Design the front end of a servo motor: it carries the whole motor on the machine and holds the front bearing. Measure back from the flange face.

- Machine: flange 142 mm square on the FF165 bolt circle, spigot 130 j6 x 3.5 mm, four 11 mm holes on a 165 mm circle. M10 x 30 bolts enter from behind.
- Lip seal, 35 mm outside and 7 mm wide: starts at 1.5 mm.
- Shaft: 25 mm through the seal, 30 mm from 9.5 mm rearward. A retaining ring on it, 34.6 mm across, lies from 13.55 to 15 mm.
- Bearing, 62 mm outside: from 15 to 31 mm. A flat cap with four M4 screws on an 82 mm circle clamps it from the rear.
- Winding heads, 117.3 mm across: from 43.7 mm rearward.
- Housing: face at 61 mm, 130 H7 bore 8.5 mm deep, four M6 threads on a 154 mm circle, and a 3 mm dowel standing out 4 mm on a 139 mm circle. All holes are at 45 degrees.

The bearing carries 800 N across and 250 N along. Joints must resist water jets. 1,500 a year.

The M10 heads need room where a full-width body would stand, so a 132 mm neck joins the flange to a 9 mm back plate. The pockets beside it also take the M6 bolts to the housing. Ribs brace the neck outside, and four more brace the bearing hub inside.

Pockets and a deep inner room suit a gravity die casting in A356. Two die halves form the outside and a core forms the room, which opens to about 121 mm and clears the winding heads. The M6 bolts' seats have no draft, so they need stock and milling. Stock on the seats alone would lock the die in the pockets, so the back plate's whole front face is cast 1 mm full, with 1 degree of draft, and milled to the drawn shape.

Seal and bearing seats are turned. The hub ends at 30.85 mm, so a bearing of full width stands 0.15 mm proud. Its rings may be 0.12 mm narrow, so the seat's depth of 15.85 mm is held to +0/-0.05 mm: at least 0.03 mm is left, and the cap really clamps it. The rear spigot is turned to 130 h6, with a groove for a 2 mm O-ring squeezed 20 percent. This spigot centres the rotor; the dowel only sets the angle, so its hole is 3.3 mm. The edges of the flange face, the recess and the back plate's rear face are broken 0.4 mm. A hand also meets the outer rims beside the pockets and the mouth of the inner room, and could be cut if they stayed sharp. So these are broken 0.4 mm too, and 0.5 mm at the back plate's four corners. The die forms the breaks on flange and ribs; those on the back plate and the room's mouth are machined.

The model, in CadQuery:

```python
"""Front shield."""

from math import cos, radians, sin, tan
import cadquery as cq

FRAME = 142
HALF = FRAME / 2
DRAFT = 1
CORE_DRAFT = 2
LEAD_IN = 0.5
EDGE_BREAK = 0.4  # on edges that a hand meets
FLANGE_T, FLANGE_CORNER = 9.5, 11
SPIGOT_D = 130
SPIGOT_H = 3.5
MOUNT_CIRCLE, MOUNT_HOLE = 165, 11
RECESS_D, RECESS_FLOOR_D, RECESS_DEPTH = 69, 66, 5
NECK_D, NECK_FILLET, RIB_T = 132, 1.5, 5
PLATE_AT, HOUSING_AT = 52, 61
CORNER_D, CORNER_BREAK = 168, 0.5
BOLT_CIRCLE, BOLT_HOLE = 154, 6.6
BOLT_SEAT_FROM = 47
ROOM_D, ROOM_FLOOR_AT = 121, 8
FRONT_HUB_D, CAST_FILLET = 76, 3
INNER_RIBS, INNER_RIB_H = 4, 20
SEAL_D = 35
SEAL_W, SEAL_STOP_D = 7, 32
SEAL_AT = RECESS_DEPTH - SPIGOT_H
FRONT_D = 62
FRONT_W = 16
FRONT_BEARING_AT, FRONT_ABUTMENT_D, RELIEF_W = 15, 55, 3
CAP_CIRCLE = 82
CAP_BOSS_D = 13
CAP_THREAD_L = 11
CAP_NIP = 0.15
CAP_AT = FRONT_BEARING_AT + FRONT_W
FRONT_HUB_END_AT = CAP_AT - CAP_NIP
REGISTER_D = 130
REGISTER_L = 8
SHIELD_PLAY = 0.01
ORING_GROOVE_D = 126.8
ORING_GROOVE_W = 2.8
ORING_FROM_FACE = 2.5
DOWEL_CIRCLE = 139
DOWEL_ANGLE = 45
DOWEL_HOLE = 3.3
DOWEL_HOLE_DEPTH = 5.5


def slope(angle):
    return tan(radians(angle))


def polar(radius, angle):
    return radius * cos(radians(angle)), radius * sin(radians(angle))


def corners(circle):
    return [polar(circle / 2, 45 + 90 * k) for k in range(4)]


def half_section(points):
    """The section of a turned shape from (radius, z) points."""
    return cq.Workplane("XZ").polyline(points).close()


def creases(part):
    """The edges at which two faces meet at an angle."""
    def angle(edge):
        faces = edge.ancestors(part.val(), "Face").Faces()
        normals = [face.normalAt(edge.positionAt(0.5)) for face in faces]
        return normals[0].getAngle(normals[-1])

    return part.edges().filter(lambda e: angle(e) > radians(15))


def register(face):
    """(radius, z) points of a spigot with its O-ring groove, from its face to its tip."""
    r, groove = (REGISTER_D - SHIELD_PLAY) / 2, ORING_GROOVE_D / 2
    steps = [(r, 0), (r, ORING_FROM_FACE), (groove, ORING_FROM_FACE), (groove, ORING_FROM_FACE + ORING_GROOVE_W),
             (r, ORING_FROM_FACE + ORING_GROOVE_W), (r, REGISTER_L - LEAD_IN), (r - LEAD_IN, REGISTER_L)]
    return [(radius, face + z) for radius, z in steps]


def split_square():
    """The frame's square, its sides drafted both ways from the die's parting."""
    x = HALF - HALF * slope(DRAFT)
    return cq.Workplane("XY").polyline([(HALF, 0), (x, HALF), (-x, HALF), (-HALF, 0), (-x, -HALF), (x, -HALF)]).close()


def waist_pocket():
    """One of the four pockets between flange, neck, ribs and back plate; the bolt's seat is flat."""
    far = FRAME * 0.7
    outline = cq.Wire.makePolygon([
        (RIB_T / 2 + HALF * slope(CORE_DRAFT), RIB_T / 2, 0), (far, RIB_T / 2, 0), (far, far, 0),
        (RIB_T / 2 + (HALF - far) * slope(CORE_DRAFT), far, 0)], close=True)
    section = (
        cq.Sketch()
        .face(outline)
        .circle(NECK_D / 2, mode="s")
        .vertices("not (>X or >Y)")
        .fillet(NECK_FILLET + 0.5)
    )
    side = (
        cq.Workplane("YZ")
        .polyline([(0, FLANGE_T), (FRAME, FLANGE_T - FRAME * slope(DRAFT)), (FRAME, PLATE_AT),
                   (BOLT_SEAT_FROM, PLATE_AT), (0, PLATE_AT - BOLT_SEAT_FROM * slope(DRAFT))])
        .close()
        .extrude(FRAME)
    )
    return (
        cq.Workplane("XY")
        .placeSketch(section)
        .extrude(HOUSING_AT)
        .intersect(side)
        .edges()
        .filter(lambda e: e.BoundingBox().zlen < 2 and max(e.Center().x, e.Center().y) < far - 1
                and abs(e.Center().y - BOLT_SEAT_FROM) > 0.01)
        .fillet(NECK_FILLET)
    )


def front_shield_skin():
    """Flange, ribbed neck and back plate as the two die halves form them, but with the back plate's front face milled; the die parts on y = 0."""
    pocket = waist_pocket()
    flange = split_square().extrude(FLANGE_T).edges("|Z and (>Y or <Y)").fillet(FLANGE_CORNER)
    plate = split_square().extrude(HOUSING_AT).intersect(cq.Workplane("XY").circle(CORNER_D / 2).extrude(HOUSING_AT))
    skin = flange.union(plate)
    for half in (pocket, pocket.mirror("YZ")):
        skin = skin.cut(half).cut(half.mirror("XZ"))
    return skin


def front_room():
    """The cored room inside the front shield, round its bearing hub, ribs and the bosses for the cap's screws."""
    mouth, hub_end = HOUSING_AT + REGISTER_L, FRONT_HUB_END_AT
    hub_r, lean = FRONT_HUB_D / 2, (hub_end - ROOM_FLOOR_AT) * slope(CORE_DRAFT)
    wall_root = ROOM_D / 2 - (mouth - ROOM_FLOOR_AT) * slope(DRAFT)

    foot, top = (RIB_T + 2) / 2, (RIB_T + 2) / 2 - (INNER_RIB_H + 1) * slope(CORE_DRAFT)
    rib = (
        cq.Workplane("YZ")
        .workplane(offset=FRONT_HUB_D / 2 - 2)
        .polyline([(-foot, ROOM_FLOOR_AT - 1), (foot, ROOM_FLOOR_AT - 1),
                   (top, ROOM_FLOOR_AT + INNER_RIB_H), (-top, ROOM_FLOOR_AT + INNER_RIB_H)])
        .close()
        .extrude((ROOM_D - FRONT_HUB_D) / 2 + 3)
        .edges("|X and >Z")
        .fillet(2)
        .val()
    )
    ribs = cq.Workplane("XY").polarArray(0, 45, 360, INNER_RIBS).eachpoint(lambda loc: rib.moved(loc))

    boss_r = CAP_BOSS_D / 2
    boss = cq.Solid.makeCone(boss_r + lean, boss_r, hub_end - ROOM_FLOOR_AT, cq.Vector(0, 0, ROOM_FLOOR_AT))
    bosses = cq.Workplane("XY").pushPoints(corners(CAP_CIRCLE)).eachpoint(lambda loc: boss.moved(loc))

    outline = cq.Wire.makePolygon([
        (0, hub_end, 0), (hub_r, hub_end, 0), (hub_r + lean, ROOM_FLOOR_AT, 0), (wall_root, ROOM_FLOOR_AT, 0),
        (ROOM_D / 2, mouth, 0), (0, mouth, 0)], close=True)
    section = cq.Sketch().face(outline).vertices("<Y").fillet(CAST_FILLET)
    room = cq.Workplane("XZ").placeSketch(section).revolve(360, (0, 0, 0), (0, 1, 0)).cut(ribs).cut(bosses)
    return creases(room).filter(lambda e: e.Center().z < hub_end - 1).fillet(NECK_FILLET)


RECESS_SLOPE = (RECESS_D - RECESS_FLOOR_D) / 2 / RECESS_DEPTH
FRONT_FACE = [(SPIGOT_D / 2, 0), (SPIGOT_D / 2, LEAD_IN - SPIGOT_H), (SPIGOT_D / 2 - LEAD_IN, -SPIGOT_H), (RECESS_D / 2 + EDGE_BREAK, -SPIGOT_H),
              (RECESS_D / 2 - EDGE_BREAK * RECESS_SLOPE, EDGE_BREAK - SPIGOT_H), (RECESS_FLOOR_D / 2, SEAL_AT)]
SEAL_BORE = [(SEAL_D / 2 + 0.3, SEAL_AT), (SEAL_D / 2, SEAL_AT + LEAD_IN), (SEAL_D / 2, SEAL_AT + SEAL_W), (SEAL_STOP_D / 2, SEAL_AT + SEAL_W)]
FRONT_SEAT = [(FRONT_D / 2 + LEAD_IN, FRONT_HUB_END_AT), (FRONT_D / 2, FRONT_HUB_END_AT - LEAD_IN), (FRONT_D / 2, FRONT_BEARING_AT),
              (FRONT_ABUTMENT_D / 2, FRONT_BEARING_AT), (FRONT_ABUTMENT_D / 2, FRONT_BEARING_AT - RELIEF_W), (SEAL_STOP_D / 2, FRONT_BEARING_AT - RELIEF_W)]
DOWEL = polar(DOWEL_CIRCLE / 2, DOWEL_ANGLE)

shield = front_shield_skin().faces("<Z or >Z").edges().chamfer(EDGE_BREAK)
# From the ribs' outer edges the break runs on along the rims of flange and back plate, up to the plate's round corners.
shield = (
    shield.edges("|Z")
    .filter(lambda e: max(abs(e.Center().x), abs(e.Center().y)) > HALF - 1
            and 1 < min(abs(e.Center().x), abs(e.Center().y)) < RIB_T)
    .chamfer(EDGE_BREAK)
)
shield = shield.cut(half_section([(CORNER_D / 2 - CORNER_BREAK - 1, PLATE_AT - 1), (CORNER_D / 2 + 1, PLATE_AT + CORNER_BREAK + 1),
                                  (CORNER_D / 2 + 1, PLATE_AT - 1)]).revolve(360, (0, 0, 0), (0, 1, 0)))
shield = shield.union(half_section([(0, 0), *FRONT_FACE[:3], (0, -SPIGOT_H)]).revolve(360, (0, 0, 0), (0, 1, 0)))
shield = shield.cut(half_section([(0, -SPIGOT_H), *FRONT_FACE[3:], (0, SEAL_AT)]).revolve(360, (0, 0, 0), (0, 1, 0)))
shield = shield.union(half_section([(0, HOUSING_AT), *register(HOUSING_AT), (0, HOUSING_AT + REGISTER_L)]).revolve(360, (0, 0, 0), (0, 1, 0)))
shield = shield.cut(front_room())
shield = shield.cut(half_section([(0, HOUSING_AT + REGISTER_L - 1), (ROOM_D / 2 + EDGE_BREAK - 1, HOUSING_AT + REGISTER_L - 1),
                                  (ROOM_D / 2 + EDGE_BREAK, HOUSING_AT + REGISTER_L), (0, HOUSING_AT + REGISTER_L)]).revolve(360, (0, 0, 0), (0, 1, 0)))
shield = shield.cut(half_section([(0, SEAL_AT), *SEAL_BORE, *FRONT_SEAT[::-1], (0, FRONT_HUB_END_AT)]).revolve(360, (0, 0, 0), (0, 1, 0)))
shield = shield.cut(
    cq.Workplane("XY", origin=(0, 0, FRONT_HUB_END_AT)).pushPoints(corners(CAP_CIRCLE)).circle(4 / 2).extrude(-CAP_THREAD_L)
)
shield = (
    shield.copyWorkplane(cq.Workplane("YX"))
    .pushPoints(corners(MOUNT_CIRCLE))
    .cskHole(MOUNT_HOLE, MOUNT_HOLE + 2 * EDGE_BREAK, 90, FLANGE_T)
)
shield = (
    shield.copyWorkplane(cq.Workplane("XY", origin=(0, 0, HOUSING_AT)))
    .pushPoints(corners(BOLT_CIRCLE))
    .hole(BOLT_HOLE, HOUSING_AT - PLATE_AT + 1)
    .pushPoints([DOWEL])
    .hole(DOWEL_HOLE, DOWEL_HOLE_DEPTH)
)

result = shield
```
